This part locks the folding arm of a spraying quadcopter. It bridges the hinge when the arm is straight and is moved outward by hand to free it.

Datum: the hinge's butt faces, in mm.
- Inner half: plain spigot, 35.9 across, ending at a 39 shoulder 24 inward. An O-ring of 2 cord stands in it 18 inward, in a groove of 32.6 floor.
- Outer half: stub trapezoidal thread 35, pitch 3, two starts, root 33.2, to 46 outward.
- Freed, the inner end must lie at least 8.5 outward. A stop stands at 53.
- With the arm folded, a clip grips a 40 diameter, from 10 to 22 behind the inner end.
- Bending across the joint: up to 25 N m. No shaking loose.
- Wet or gloved hands; grit and spray.
- Needed: 600 a year.

The collar must reach 24 mm inward when locked and still clear the joint when freed. At 44 mm long it can move 33 mm before it meets the stop, and its inner end then lies 9 mm outward. With a 6 mm lead that is 5.5 turns.

It is turned from 6061 tube. A plain 36 mm bore covers the spigot and squeezes the O-ring; the last 14 mm carry the thread. Only the plain bore crosses the joint, so no thread has to start there.

The body is 40 mm across, as the clip needs, which leaves a 2 mm wall: 25 N m / 2,160 mm³ is 12 MPa. At the outer end it grows to 45 mm for the hand, with eight flutes, 2 mm deep, for wet gloves. Hard anodising protects bore and thread from grit, and takes about half of the 0.1 mm play on the spigot.

The part in CadQuery (millimetres):

```python
"""Lock collar. z runs outward from its inner end, which lies 24 inward of the hinge's butt faces when locked."""

import math
import cadquery as cq

EDGE = 0.5  # lead-in chamfer
THREAD_PITCH = 3
THREAD_STARTS = 2
NUT_BORE = 33.5
NUT_ROOT = 35.2
THREAD_FLOOR = 1.3
THREAD_ANGLE = 30
THREAD_LEAD = THREAD_STARTS * THREAD_PITCH
SPIGOT_BORE = 36
FORK_SHOULDER = 24
COLLAR_L, COLLAR_D, GRIP_D, GRIP_L, FLUTES, FLUTE_R, FLUTE_DEEP = 44, 40, 45, 14, 8, 6, 2
COLLAR_BORE_L = 30


def revolved(profile):
    """A turned body from its (radius, place along the axis) outline."""
    return cq.Workplane("XZ").polyline(profile).close().revolve(360, (0, 0, 0), (0, 1, 0))


def thread_grooves(floor, crest, first, last):
    """One turn of a groove at each pitch along z; each begins on +x."""
    depth = (crest - floor) / 2 + math.copysign(0.2, crest - floor)
    flare = abs(depth) * math.tan(math.radians(THREAD_ANGLE / 2))
    path = cq.Wire.makeHelix(THREAD_LEAD, THREAD_LEAD, floor / 2)
    half = [(floor / 2, THREAD_FLOOR / 2), (floor / 2 + depth, THREAD_FLOOR / 2 + flare)]
    turn = (
        cq.Workplane("XZ")
        .polyline([*half, *[(r, -z) for r, z in half[::-1]]])
        .close()
        .sweep(path, isFrenet=True)
    )
    return [turn.translate((0, 0, first + n * THREAD_PITCH)) for n in range(math.ceil((last - first) / THREAD_PITCH) + 1)]


COLLAR_OUTSIDE = [(COLLAR_D / 2 - EDGE, 0), (COLLAR_D / 2, EDGE), (COLLAR_D / 2, COLLAR_L - GRIP_L - (GRIP_D - COLLAR_D) / 2),
                  (GRIP_D / 2, COLLAR_L - GRIP_L), (GRIP_D / 2, COLLAR_L - 2), (GRIP_D / 2 - 2, COLLAR_L)]
COLLAR_BORE = [(SPIGOT_BORE / 2 + EDGE, 0), (SPIGOT_BORE / 2, EDGE), (SPIGOT_BORE / 2, COLLAR_BORE_L - (SPIGOT_BORE - NUT_BORE) / 2), (NUT_BORE / 2, COLLAR_BORE_L)]
NUT_GROOVE_Z = FORK_SHOULDER - THREAD_PITCH / 2

flutes = (
    cq.Workplane("XY")
    .polarArray(GRIP_D / 2 - FLUTE_DEEP + FLUTE_R, 180 / FLUTES, 360, FLUTES)
    .circle(FLUTE_R)
    .extrude(COLLAR_L)
)
collar = revolved([*COLLAR_BORE[::-1], *COLLAR_OUTSIDE, (NUT_BORE / 2, COLLAR_L)]).cut(flutes)
for groove in thread_grooves(NUT_ROOT, NUT_BORE, NUT_GROOVE_Z, COLLAR_L):
    collar = collar.cut(groove, clean=False)

result = collar
```
